A robot's head nods on a fork. One side is driven by a servo; this piece joins the other side to a ball bearing on the back of the servo's case. Distances count from that back face. The bearing, 10 mm outside and 4 wide, sits on a fixed stub from 1.5 to 5.5 mm. The stub's flange, 8 mm across, reaches from the case to 1 mm. The fork's rail is 2 mm thick with its inner face at 3.5 mm. It has a 10.3 mm hole on the axis and four 2.4 mm holes on a 16 mm circle, in an end 25 mm across. The piece turns with the rail and must clear the case by 0.5 mm. Head and neck together weigh 0.22 kg. Three a year.

Between the 0.5 mm clearance and the rail there is room for 3 mm, so the piece is a flat disc of that thickness. The bearing is wider than the disc, and I use this: the outer ring sits 2 mm deep in the disc and stands out 2 mm beyond it, where it centres the rail's hole.

A lip 1 mm thick, with a 9 mm hole, stops the ring on the case side and clears the stub's flange by 0.5 mm all round. The seat is 10.03 mm, a slip fit for retaining compound, so the thin disc isn't strained by pressing.

Four M2 threads go right through on the 16 mm circle. With an outside of 22 mm they have about 2 mm of metal on both sides, and the disc stays within the rail's end. The load is small, so 6061-T6 is ample. Turning makes seat and outside concentric, and the threads are tapped in a jig.

The part in FreeCAD (millimetres):

```python
"""Neck idler disc. z = 0 is its face toward the case, 0.5 from the case's back; +Z points to the rail."""

import math
import FreeCAD as App
import Part
from FreeCAD import Vector

Z = Vector(0, 0, 1)
M2 = 2

HORN_GAP = 0.5
HORN_T = 3
PILOT_D = 10
horn_d = 22
circle = 16
thread = M2
IDLER_LIFT = 1.5
SLIP = 0.03  # of the bearings in their seats; a screw or retaining compound holds each ring


def horn_points(count):
    return [(circle / 2 * math.cos(a), circle / 2 * math.sin(a)) for a in (math.radians(45 + k * 360 / count) for k in range(count))]


def bore(shape, points, way, d, depth):
    """Holes that start at the points, on faces that look along way."""
    return shape.cut([Part.makeCylinder(d / 2, depth, Vector(*p), way * -1) for p in points])


disc = Part.makeCylinder(horn_d / 2, HORN_T)
disc = bore(disc, [(0, 0, HORN_T)], Z, PILOT_D - 1, HORN_T)
disc = bore(disc, [(0, 0, HORN_T)], Z, PILOT_D + SLIP, HORN_T + HORN_GAP - IDLER_LIFT)
disc = disc.makeChamfer(0.3, [e for e in disc.Edges if abs(e.CenterOfMass.z - HORN_T) < 1e-4])
disc = bore(disc, [(x, y, HORN_T) for x, y in horn_points(4)], Z, thread, HORN_T)

result = disc
Part.show(result)
```
